A cargo drone weighing 775 N with its load lands on two level runners, so 300 are needed a year. Each passes through two leg fittings bored 20.25 mm, 25 mm across outside, centred 165 either side of the runner's middle. Foam sleeves with a 19 mm bore are pushed over both ends, from 182 outward, and plugs with a 15.8 mm spigot, 12 long, close the ends. In a bad landing one tip may take the whole weight. Grass, stones and wet ground are normal.

The fittings call for a plain 20 mm bar or tube that slides through both, and the plugs for a 16 mm bore. That makes it a 20 x 2 mm tube. I saw it from 7075-T6 and anodise it. It has no holes: it is glued in the fittings, so nothing weakens it where it bends most.

I make it 660 mm long, which leaves 165 mm beyond each fitting's centre for a long foam foot and a wide stance fore and aft. If one tip takes all 775 N, the moment at the fitting's face is 775 x 0.152 = 118 N m. The section modulus is 464 mm³, so the stress is 254 MPa. 7075-T6 yields at about 500 and springs back. 6061-T6, at about 275, would have almost no margin.

CAD program (build123d, mm):

```python
"""Skid, along x from one end at x = 0; the runner's middle is at x = 330."""

from build123d import *

LEG = 20
LEG_WALL = 2
SKID_HALF = 330


def polygon(points):
    return Face(Wire.make_polygon([Vector(*p) for p in points]))


def turned(profile, axis=Axis.Z, mode=Mode.ADD):
    """Revolves a closed profile of (radius, place along the axis)."""
    face = Plane.XZ * polygon(profile) if axis == Axis.Z else polygon([(a, r) for r, a in profile])
    revolve(face, axis, mode=mode)


def tube(diameter, wall, length):
    turned([(diameter / 2 - wall, 0), (diameter / 2, 0), (diameter / 2, length), (diameter / 2 - wall, length)], Axis.X)


with BuildPart() as skid:
    tube(LEG, LEG_WALL, 2 * SKID_HALF)

result = skid.part
```
